A robot's electrical units hang in a box on the side of its steel base. This part carries them; a separate lid closes front, top and bottom.

- Wall: four M6 threads, at (0, 0), (299, 0), (58, 199) and (299, 199) mm leftward and up from the lower right one, seen from the front. A plate overhangs at 211 mm.
- Units, length × height × depth: drive controller 270 × 160 × 125, 6.5 kg, with plugs in front; power supply 129 × 97 × 30; contactor 30 × 60 × 75; mains filter 30 × 70 × 55; earth bar 12 × 50 × 14; relay board 110 × 70, with M3 holes 100 × 60 mm apart. The others have M4 holes 8 mm above and below the body: the controller two each, 210 mm apart, the rest one each, in the middle.
- Left end: an 80 mm fan (holes 71.5 mm square), a 64 × 26 mm cable entry and three M20 connectors. Air enters at the right.
- Lid: four M4 screws, 476 × 165 mm apart.
- Every unit must come out from the front. The box needs an earth point.
- Dry hall, some dust. 300 a year.

With the lid closing three sides, the chassis needs only a back and two ends. That makes it one 2 mm DC01 sheet with four bends in one direction and no welding. It is 500 mm long, 215 mm high and 170 mm deep. The length takes contactor, controller and power supply side by side, and the depth leaves room for plugs and cables in front of the controller.

The front edges turn in by 22 mm. They stiffen the ends and hold clinch nuts for the lid. The units sit on pressed-in studs, so each comes off from the front with its nuts. The contactor and mains filter reach 10 mm behind the right edge, so the controller comes out before them. The relay board has standoffs.

Seven slots at the right let air in, and seven in front of the fan let it out. They are 6 mm wide, too narrow for a finger. Their outlet area is about 18 cm², which throttles the fan, so the temperature has to be tested. The coating is masked at the earth stud to leave bare metal.

CAD program (CadQuery, mm):

```python
"""Box chassis. Seen from the front, x runs leftward and z up, and y comes out of the wall; the wall's lower right thread lies at (-118, 73, 1224)."""

import cadquery as cq

BASE_W = 146
SHEET_T = 2
BOX_X0, BOX_X1, BOX_Z0, BOX_Z1, BOX_DEPTH = -150, 350, 1215, 1430, 170
BOX_Y = BASE_W / 2
BOARD_AT = (262, 1385)
BOARD_HOLES = [(x, y) for x in (-50, 50) for y in (-30, 30)]
EARTH_AT = (181, 1275)
CLEAR = {3: 3.4, 4: 4.5, 5: 5.5, 6: 6.6, 8: 9, 10: 11, 12: 13.5, 16: 17.5}

# places on the back and the lips are (x, z), those on the ends (y, z)
BOX_SCREWS = [(-118, 1224), (181, 1224), (-60, 1423), (181, 1423)]
LID_SCREWS = [(x, z) for x in (BOX_X0 + 12, BOX_X1 - 12) for z in (BOX_Z0 + 25, BOX_Z1 - 25)]
UNITS = {"Drive controller": (30, 1324, 270, 160, 125), "Power supply": (262, 1284, 129, 97, 30)}
UNITS |= {"Contactor": (-123, 1385, 30, 60, 75), "Mains filter": (-123, 1280, 30, 70, 55), "Earth bar": (181, 1345, 12, 50, 14)}
FAN_AT = (BOX_Y + 110, 1365)
FAN_SCREWS = [(FAN_AT[0] + sy * 71.5 / 2, FAN_AT[1] + sz * 71.5 / 2) for sy in (-1, 1) for sz in (-1, 1)]
LOOM_AT, MACHINE_AT = (BOX_Y + 118, 1288), (BOX_Y + 55, 1295)
MAINS_AT, PENDANT_LEAD_AT = (BOX_Y + 128, 1243), (BOX_Y + 72, 1243)


def unit_studs(name):
    x, z, length, height, _ = UNITS[name]
    across = (-length / 2 + 30, length / 2 - 30) if length > 200 else (0,)
    return [(x + u, z + s * (height / 2 + 8)) for u in across for s in (-1, 1)]


def holes(wall, d, points):
    return wall.pushPoints(points).circle(d / 2).extrude(SHEET_T)


def window(x, y, z, width, height, radius):
    """A cutter for a rounded opening in the end wall that starts at x."""
    return (
        cq.Workplane("YZ", origin=(x, y, z))
        .rect(width, height)
        .extrude(SHEET_T)
        .edges("|X")
        .fillet(radius)
    )


far = BOX_Y + BOX_DEPTH
middle = (BOX_X0 + BOX_X1) / 2
back = cq.Workplane("XZ", origin=(0, BOX_Y + SHEET_T, 0))
lips = cq.Workplane("XZ", origin=(0, far, 0))
fan_end = cq.Workplane("YZ", origin=(BOX_X1 - SHEET_T, 0, 0))

# bent sheet, open above, below and between the front lips
box = (
    cq.Workplane("XY", origin=(middle, BOX_Y + BOX_DEPTH / 2, BOX_Z0))
    .rect(BOX_X1 - BOX_X0, BOX_DEPTH)
    .extrude(BOX_Z1 - BOX_Z0)
    .edges("|Z")
    .fillet(2 * SHEET_T)
    .faces("|Z")
    .shell(-SHEET_T)
)
box = box.cut(
    cq.Workplane("XY", origin=(middle, far, BOX_Z0))
    .rect(BOX_X1 - BOX_X0 - 2 * 22, 4 * SHEET_T)
    .extrude(BOX_Z1 - BOX_Z0)
)

box = box.cut(holes(back, CLEAR[6], BOX_SCREWS))
box = box.cut(holes(fan_end, CLEAR[4], FAN_SCREWS))
box = box.cut(holes(lips, 5.4, LID_SCREWS))  # for self-clinching nuts
for name in UNITS:
    box = box.cut(holes(back, 4, unit_studs(name)))
box = box.cut(holes(back, 4.2, [(BOARD_AT[0] + u, BOARD_AT[1] + v) for u, v in BOARD_HOLES]))
box = box.cut(holes(back, 4, [EARTH_AT]))

for k in range(-3, 4):  # air comes in at one end and leaves through the fan
    half = 30 - 2 * k * k
    box = box.cut(window(BOX_X1 - SHEET_T, FAN_AT[0], FAN_AT[1] + 10 * k, 2 * half, 6, 2))
    box = box.cut(window(BOX_X0, BOX_Y + 115, 1300 + 12 * k, 60, 6, 2))
box = box.cut(window(BOX_X1 - SHEET_T, *LOOM_AT, 64, 26, 3))
box = box.cut(holes(fan_end, 20.2, [MAINS_AT, MACHINE_AT, PENDANT_LEAD_AT]))

result = box
```
